Owners of a robotic mower set its cutting height with this knob. It turns 300 degrees and needs up to 1 N m, often with wet hands or gloves.

Heights are above the ground, on the knob's own upright axis. The driven stem is a hexagon, 11 mm across flats at z 198.5 and narrowing by 0.6 degrees a side to 10.8 mm at its top, z 209, with a pilot for a 3.9 mm tapping screw in its end. A fixed bearing collar surrounds it: bore 17.2 mm, outside 22.5 mm, top at z 200.5. Below the hexagon, an O-ring that reaches up to z 197 seals the stem in the collar. The knob sits over a round dish, 90 mm across, with its floor at z 194. The scale is read against an index groove in that floor, on the +x side; the 300 degrees are 40 mm of cutting height. A separate disc with the scale, 50 mm across and 1.6 mm thick, has two 4 mm pegs, 5 mm long, 15 mm to one side of the axis and 18 mm to the other. It must hide the screw and be removable.

Outdoors, IP45 around it. We build 30,000 mowers a year.

Grip comes first. At 68 mm across, 1 N m asks for 1,000 / 34 = 29 N at the fingers, and 44 flutes keep a wet hand from slipping. ASA, moulded, stands the sun.

- The knob runs from z 195 to 216.5, so it clears the dish by 1 mm and leaves height to hold.
- Underneath it is hollow, with walls of 2 to 3 mm, but 1.5 mm behind the socket's slot, 3.4 mm in the top's rim and 3.8 mm round the screw's head, which keeps sink marks faint. The hollow also takes the bearing collar.
- Its hub dips 2 mm into the collar, and the skirt hangs outside, so rain has to go down, up and down again to reach the stem.
- A hexagonal socket with 0.2 mm of play takes the torque; the screw only holds the knob down. A plain hexagon lets the knob go on six ways, and each 60 degrees out makes the scale read 40 × 60 / 300 = 8 mm wrong. So the socket has a slot, 2.6 mm wide, on its +y side, a quarter turn from the notch on top.
- The stem's designer is asked for a rib to suit: 2 mm wide and 1 mm high, up the whole of the flat that faces +y when the stem is midway between its stops, with the hexagon's draft. It has 0.3 mm of room on either side, so the hexagon still takes the torque. Put on any other way, the knob stops on the rib's end, 10.5 mm too high. A stem without the rib still takes the knob six ways; there, before the screw goes in, turn the knob from stop to stop: the notch on its top must end equally far, 150 degrees, on either side of the index groove.
- The recess on top holds the scale disc by its two pegs, in holes 0.1 mm tight. A notch at the rim lets a screwdriver pry it out.

The model, in CadQuery:

```python
"""Dial."""

import math
import cadquery as cq

DRAFT = 1
BIG_CLEAR = 4.4
DIAL_D = 68
DIAL_Z = 195
DIAL_TOP = 216.5
FLUTES = 44
DIAL_CAP_D = 50
CAP_PEGS, CAP_PEG_D, CAP_PEG_L = [(-15, 0), (18, 0)], 4, 5  # unevenly placed, so that the ticks go on one way only


def tan(degrees):
    return math.tan(math.radians(degrees))


def post(d, z0, z1, x=0, y=0, draft=DRAFT):
    """A round boss or hole, d across at z0; it narrows by draft toward z1."""
    height = abs(z1 - z0)
    return cq.Solid.makeCone(d / 2, d / 2 - height * tan(draft), height, cq.Vector(x, y, z0), cq.Vector(0, 0, z1 - z0))


def turned(section):
    """A section of corners (radius, z) revolved about z."""
    return cq.Workplane("XZ").polyline(section).close().revolve(360, (0, 0, 0), (0, 1, 0))


STEM_KEY = 198.5
STEM_TOP = 209
STEM_FLATS = 11
STEM_RIB_W, STEM_RIB_R = 2, 6.5  # the rib asked for on the stem's +y flat, and its reach from the axis: with it, the dial goes on one way only
DIAL_BORE = 17.2


def dial_key(play=0):
    return (
        cq.Workplane("XY", origin=(0, 0, STEM_KEY))
        .polygon(6, 2 * (STEM_FLATS + play) / math.sqrt(3))
        .extrude(STEM_TOP - STEM_KEY, taper=0.6)
    )


r, seat = DIAL_D / 2, DIAL_TOP - 1.2
dial = turned([
    (0, DIAL_Z), (r + 0.8, DIAL_Z), (r, DIAL_TOP - 0.6),
    (DIAL_CAP_D / 2 + 0.2, DIAL_TOP), (DIAL_CAP_D / 2 + 0.1, seat), (0, seat),
]).edges(cq.selectors.RadiusNthSelector(2)).fillet(2)

# flutes around the grip, leaning with its wall
flute = post(2.6, -1, DIAL_TOP + 1 - DIAL_Z, draft=-0.6).rotate(cq.Vector(0, 0, 0), cq.Vector(0, 1, 0), -2)
flutes = (
    cq.Workplane("XY", origin=(0, 0, DIAL_Z))
    .polarArray(r + 1.1, 180 / FLUTES, 360, FLUTES)
    .eachpoint(lambda loc: flute.moved(loc), True)
)
dial = dial.cut(flutes)

# the hollow around the hub, and the bore below it
hollow = turned([
    (8.3, DIAL_Z), (r - 2.2, DIAL_Z), (r - 2.9, seat - 2.2), (8.5, seat - 2.2),
]).faces(">Z").edges().fillet(1)
bore = cq.Workplane("XY", origin=(0, 0, DIAL_Z)).circle(DIAL_BORE / 2).extrude(STEM_KEY - DIAL_Z)
dial = dial.cut(hollow).cut(bore)

# the stem's hexagon, and its screw
screw = cq.Workplane("XY", origin=(0, 0, STEM_TOP)).circle(BIG_CLEAR / 2).extrude(3)
dial = dial.cut(dial_key(0.2)).cut(screw).cut(cq.Workplane(obj=post(9.4, STEM_TOP + 2.5, DIAL_TOP, draft=-DRAFT)))

# the slot for the stem's rib, wide enough to leave the torque to the hexagon
rib_slot = (
    cq.Workplane("XY", origin=(0, (4 + STEM_RIB_R + 0.2) / 2, STEM_KEY))
    .rect(STEM_RIB_W + 0.6, STEM_RIB_R + 0.2 - 4)
    .extrude(STEM_TOP - STEM_KEY, taper=0.6)
)
dial = dial.cut(rib_slot)

# sockets of the cap's pegs, and a notch to pry it out
for x, y in CAP_PEGS:
    dial = dial.union(cq.Workplane(obj=post(CAP_PEG_D + 3.6, seat - 1, seat - CAP_PEG_L - 0.5, x, y)))
pegs = (
    cq.Workplane("XY", origin=(0, 0, seat - CAP_PEG_L - 0.5))
    .pushPoints(CAP_PEGS)
    .circle((CAP_PEG_D - 0.1) / 2)
    .extrude(CAP_PEG_L + 0.5)
)
notch_h = DIAL_TOP + 1 - (seat - 0.7)
notch = (
    cq.Workplane("XY", origin=(DIAL_CAP_D / 2 - 0.75, 0, seat - 0.7))
    .rect(4.5, 5)
    .workplane(offset=notch_h)
    .rect(4.5 + 2 * notch_h * tan(DRAFT), 5 + 2 * notch_h * tan(DRAFT))
    .loft(ruled=True)
)
dial = dial.cut(pegs).cut(notch)

result = dial
```
